In each arm of a rice planter, a cam draws back a sprung rod, which then shoots out and frees the seedling. A small part must carry the cam's pull past the arm's shaft to the rod.

Datum: where the shaft's axis crosses the rod's; x runs along the rod, outward. Positions hold with the rod drawn back.

- The shaft is 12 mm thick. The part slides 16 mm outward past it.
- The rod is 8 mm thick, with an M4 cross thread at x = 42.
- A 13 mm spring presses outward at x = 36 with 61 N, and still with 27 N after the stroke. A rubber buffer, from x = 63.8 to 67, stops the part at x = 64.
- The cam pushes at x = −26. It lies 11 to 17 mm below the rod's axis. After the stroke its low rim stands at x = −10.
- The arm's hub ends 7 mm below that axis. Beyond x = 20 the pocket is 14.8 mm wide. Behind the shaft the arm's wall stands at x = −30.6.
- Greased; five million strokes a season.
- 3,600 a year.

Only 4 mm is free between hub and cam, so the yoke is a flat plate there, 3 mm thick. It clears the hub by 0.6 mm and the cam by 0.4 mm. A slot 12.2 mm wide lets the shaft pass through the 16 mm stroke.

Behind the shaft a 4 mm nose reaches down to the cam. In front, a block from x = 36 to 48 rises round the rod. Its rear face takes the spring and its front face meets the buffer. The block is 14 mm wide and runs free in the pocket. One M4 screw through it holds the rod, so a worn rod can be changed.

The two strips beside the slot are the weakest section, each 2.9 x 3 mm. The cam pulls 4.7 mm below their middle, so 61 N gives about 36 MPa, low enough for millions of strokes. That holds for the cam's pull alone.

The blow at the end of the stroke must be kept off nose and strips. With the 3.2 mm rubber buffer, the nose strikes the cam's low rim when the rubber has given only 0.2 mm, so nose and strips take nearly all of the spring's energy, (61 + 27) / 2 N x 16 mm = 0.7 J. So the buffer's designer is asked for a 5 mm pad of polyurethane, 90 Shore A, in its place, which brings its face to x = 62. At 13 x 17 mm, with a 9 mm hole for the rod, it covers most of the block's front face. It takes up the blow in about 1 mm, a fifth of its thickness, and the nose stops 1 mm short of the cam, so nose and strips have only their own weight to stop. Whether it lasts five million strokes must still be tested. Until the pad is agreed, the part must not be made.

The 16 mm slide is then missed: the part reaches 15 mm in the blow and rests at 14 mm. The cam's own lift is 16 mm, which leaves nothing over for a buffer to give. So the rod's designer is asked to make it 2 mm longer at its outer end, to rest as far out as after a full slide. Drawn back, it leaves the seedling 2 mm less room, and a trial with a mat must show that this is enough before the lead engineer accepts the shorter slide.

At 3,600 a year a press tool pays, and sintering forms slot, nose and block at once. The rod's bore lies across the pressing direction and is reamed afterwards. Hardening protects the nose.

The model, in build123d, shows only the yoke, which suits the pad and the longer rod as it is:

```python
"""Rod yoke."""

import math
from functools import cache
from build123d import *

CLEAR = {3: 3.4, 4: 4.5, 5: 5.5, 6: 6.6, 8: 9, 10: 11, 12: 13.5, 16: 17}  # ISO 273
CAM_BASE_R = 10
ROD_STROKE = 16
CAM_PLATE_Z = -17
YOKE_BLOCK, YOKE_HALF, YOKE_UNDER, YOKE_T, FOLLOWER_D = (36, 48), 7, -10.6, 3, 4  # with the rod drawn back
ADD = Mode.ADD
CUT = Mode.SUBTRACT
X = Vector(1, 0, 0)
Z = Vector(0, 0, 1)
ORIGIN = [(0, 0)]


def sin(angle):
    return math.sin(math.radians(angle))


def cos(angle):
    return math.cos(math.radians(angle))


def tan(angle):
    return math.tan(math.radians(angle))


def polar(r, angle, about=(0, 0)):
    return (about[0] + r * cos(angle), about[1] + r * sin(angle))


def outline(corners):
    """A face through corners (x, y) or (x, y, radius)."""
    edges, ends = [], []
    for before, here, after in zip(corners[-1:] + corners[:-1], corners, corners[1:] + corners[:1]):
        p = Vector(*here[:2])
        a, b = ((Vector(*q[:2]) - p).normalized() for q in (before, after))
        r, half = here[2] if len(here) > 2 else 0, a.get_angle(b) / 2
        ends.append((p + a * r / tan(half), p + b * r / tan(half)))
        if r:
            edges.append(Edge.make_three_point_arc(ends[-1][0], p + (a + b).normalized() * (r / sin(half) - r), ends[-1][1]))
    edges += [Edge.make_line(a[1], b[0]) for a, b in zip(ends, ends[1:] + ends[:1]) if (a[1] - b[0]).length > 1e-6]
    return upward(Face(Wire(edges)))


def upward(face):
    return face if face.normal_at().Z > 0 else -face


def oblong(x0, x1, y0, y1, r=0):
    return outline([(x0, y0, r), (x1, y0, r), (x1, y1, r), (x0, y1, r)])


def disc(d, at=(0, 0)):
    return Face(Wire.make_circle(d / 2, Plane((*at, 0))))


def hull(lobes, grow=0):
    """The face that a band round the circles (x, y, r) encloses; they are listed anticlockwise."""
    if len(lobes) == 1:
        return disc(2 * (lobes[0][2] + grow), lobes[0][:2])
    pairs = list(zip(lobes, lobes[1:] + lobes[:1]))
    normals = [math.degrees(math.atan2(b[1] - a[1], b[0] - a[0]) - math.acos((a[2] - b[2]) / math.dist(a[:2], b[:2]))) for a, b in pairs]
    edges = []
    for k, (a, b) in enumerate(pairs):
        wrap = (normals[k] - normals[k - 1]) % 360
        edges.append(Edge.make_three_point_arc(*(polar(a[2] + grow, normals[k] - wrap * f, a) for f in (1, 0.5, 0))))
        edges.append(Edge.make_line(polar(a[2] + grow, normals[k], a), polar(b[2] + grow, normals[k], b)))
    return upward(Face(Wire(edges)))


def prism(face, z0, z1, mode=ADD, draft=0, on=Plane.XY):
    """Extrudes a sketch from z0 to z1 above a plane; with draft it narrows toward z1."""
    sketch = face if z1 > z0 else -face
    reach = Z * (z1 - z0)
    solid = Solid.extrude_taper(sketch, reach, draft) if draft else Solid.extrude(sketch, reach)
    if draft and solid.center().dot(reach) < 0:
        solid = solid.mirror(Plane.XY)
    solid = (on.location if isinstance(on, Plane) else on) * Pos(0, 0, z0) * solid
    if mode != Mode.PRIVATE:
        add(solid, mode=mode)
    return solid


def block(x0, x1, y0, y1, z0, z1, r=0, mode=ADD):
    return prism(oblong(x0, x1, y0, y1, r), z0, z1, mode)


def bosses(d, points, z0, z1, mode=ADD, draft=0, on=Plane.XY):
    """Round bosses, d across at z0."""
    end = d / 2 - abs(z1 - z0) * tan(draft)
    planes = [Plane((*p, z0), X, Z * (z1 - z0)) for p in points]
    solids = [Solid.make_cone(d / 2, end, abs(z1 - z0), p) if draft else Solid.make_cylinder(d / 2, abs(z1 - z0), p) for p in planes]
    add([(on.location if isinstance(on, Plane) else on) * s for s in solids], mode=mode)


def holes(d, points, z0, z1, on=Plane.XY):
    bosses(d, points, z0, z1, CUT, on=on)


def yoke_screw():
    return [(sum(YOKE_BLOCK) / 2, 0)]


@cache
def make_rod_yoke():
    """Passes the arm shaft in a slot, and its nose rides on the back of the cam plate; it does a rocker's work."""
    nose = -CAM_BASE_R - ROD_STROKE - FOLLOWER_D / 2
    with BuildPart() as p:
        prism(joined(hull([(nose, 0, FOLLOWER_D / 2 + 0.4), (-ROD_STROKE, -1, 8), (0, -1, 8), (0, 1, 8), (-ROD_STROKE, 1, 8)]), oblong(0, YOKE_BLOCK[1], -YOKE_HALF, YOKE_HALF, 2)), YOKE_UNDER, YOKE_UNDER + YOKE_T)
        block(*YOKE_BLOCK, -YOKE_HALF, YOKE_HALF, YOKE_UNDER, YOKE_HALF, 2)
        bosses(FOLLOWER_D, [(nose, 0)], YOKE_UNDER, CAM_PLATE_Z + 0.5)
        prism(hull([(-ROD_STROKE - 0.5, 0, 6.1), (0.5, 0, 6.1)]), YOKE_UNDER, 0, CUT)
        holes(8, ORIGIN, *YOKE_BLOCK, Plane.YZ)
        holes(CLEAR[4], yoke_screw(), YOKE_UNDER, YOKE_HALF)
    return p.part


def joined(*faces):
    return upward(Sketch(faces[0].fuse(*faces[1:]).faces()).clean().faces()[0])


result = make_rod_yoke()
```
